In a car cassette deck this part meets the cassette as it is pushed in and travels 32 mm rearward with it. Origin: its start position, on the top of the sheet it runs on; y rearward, z up, in mm.

- Sheet: 0.8 thick, slot 8 wide from y -43.4 to 34.4, whose rear end stops the part. For insertion the slot is 11.6 wide over 4.8 at y -41 and over 4.7 at y -22.55.
- Cassette: below the sheet, upper face at z -3.7, front end at y 0.6. A driver may push with 20 N.
- Lever: 0.8 thick, just above the sheet, holds the part back by a 2.6 pin at the origin. Its claw stops the pin 0.8 forward of there, as a cassette is pulled out.
- Spring: hooks on at x 5.3, y -44, z 2.3; pulls rearward with 1 to 2.3 N.
- Catch: a bronze strip 3 wide, 0.4 thick, top at z -1.9, with a 1.6 hole at y 5; must bend freely forward of y -1.5.
- Case cover: z 3.9.
- 200,000 a year.

With only 1 N at the end of the stroke, friction decides. I mould the slider in acetal, which runs on sheet steel with little drag.

It fits the slot with 0.1 mm a side. Four feet below the sheet and two shoes above keep it from tilting, with 0.1 mm of play on each face. The feet pass the slot's two wide places, and a push rearward then locks the slider in without a fastener.

Two legs hang to z -5.4, so they overlap the cassette's end by 1.7 mm. Each is 2.2 x 1.8 mm. At 20 N, acting 2.25 mm below their root, the stress is 20 x 2.25 / 2.38 = 19 MPa, about a third of what acetal stands.

The strip lies in a 3.4 mm channel between the sides, on a peg that is staked hot over it. The plate with this peg runs under the sheet, so it can pass the slot's end. A long arm above the sheet reaches forward to the spring, which gives the spring length and so a gentle fall in force.

The model, in CadQuery:

```python
"""Slider. The cassette meets its legs. Feet below the sheet's slot and shoes above it guide it, and a long arm carries the spring's peg. Origin under its pin, 28.5 below the sheet's top."""

import cadquery as cq

T = 0.8
PLAY = 0.2
HOLDER_TOP = 28.5
SLIDER_ENDS = (-20, 2.4)
SLIDER_SLOT = 8
SLIDER_ARM = 44
SLIDER_PIN = 2.6
SLIDER_LOW, SLIDER_FEET, SLIDER_SHOES, SLIDER_WALL, SLIDER_SPRING = HOLDER_TOP - 1.9, [(-20, -16), (-1.5, 2.4)], (-15, -6), 0.6, (5.3, 30.8)
HOOK_W = 3
HOOK_T = 0.4
HOOK_PEG = (0, 5)


def span(middle, size):
    return middle - size / 2, middle + size / 2


def block(x, y, z):
    size = [b - a for a, b in (x, y, z)]
    return cq.Workplane("XY", origin=(x[0], y[0], z[0])).box(*size, centered=False)


def rod(at, d, length):
    return cq.Workplane("XY", origin=at).circle(d / 2).extrude(length)


(front, rear), (spring_x, spring_z), side, gap = SLIDER_ENDS, SLIDER_SPRING, SLIDER_SLOT / 2 - 0.1, HOOK_W / 2 + PLAY
under, over, bridge, reach = HOLDER_TOP - T - 0.1, HOLDER_TOP + 0.1, SLIDER_FEET[1][0], side + 1.6

part = (
    block((gap, side), SLIDER_ENDS, (SLIDER_LOW - HOOK_T, HOLDER_TOP - 0.2))
    .union(block((gap, side), (SLIDER_WALL, rear), (SLIDER_LOW - 3.5, SLIDER_LOW)))
    .union(block((gap, side), (front, SLIDER_SHOES[1]), (SLIDER_LOW, over + T)))
    .union(block((side, reach), SLIDER_SHOES, (over, over + T)))
)
for ends in SLIDER_FEET:
    part = part.union(block((side, reach), ends, (SLIDER_LOW, under)))

result = (
    part.mirror("YZ", union=True)
    .union(block((-gap, gap), (bridge, rear), (SLIDER_LOW, HOLDER_TOP - 0.2)))
    .union(block((-side, side), (rear, HOOK_PEG[1] + 3), (SLIDER_LOW, under)))
    .union(rod((0, 0, under), SLIDER_PIN, HOLDER_TOP + 2 * T - under))
    .union(block((gap, side), (-SLIDER_ARM - 1.5, front + 4), (over, spring_z + 0.7)))
    .union(block((side, spring_x + 0.7), (-SLIDER_ARM - 1.5, -SLIDER_ARM), span(spring_z, 1.4)))
    .union(block((spring_x + 0.7, spring_x + 2), (-SLIDER_ARM - 2.5, -SLIDER_ARM), span(spring_z, 1.4)))
    .union(rod((*HOOK_PEG, SLIDER_LOW), 1.6, -HOOK_T))
    .union(rod((*HOOK_PEG, SLIDER_LOW - HOOK_T), 2.6, -0.4))  # staked hot over the hook
)
```
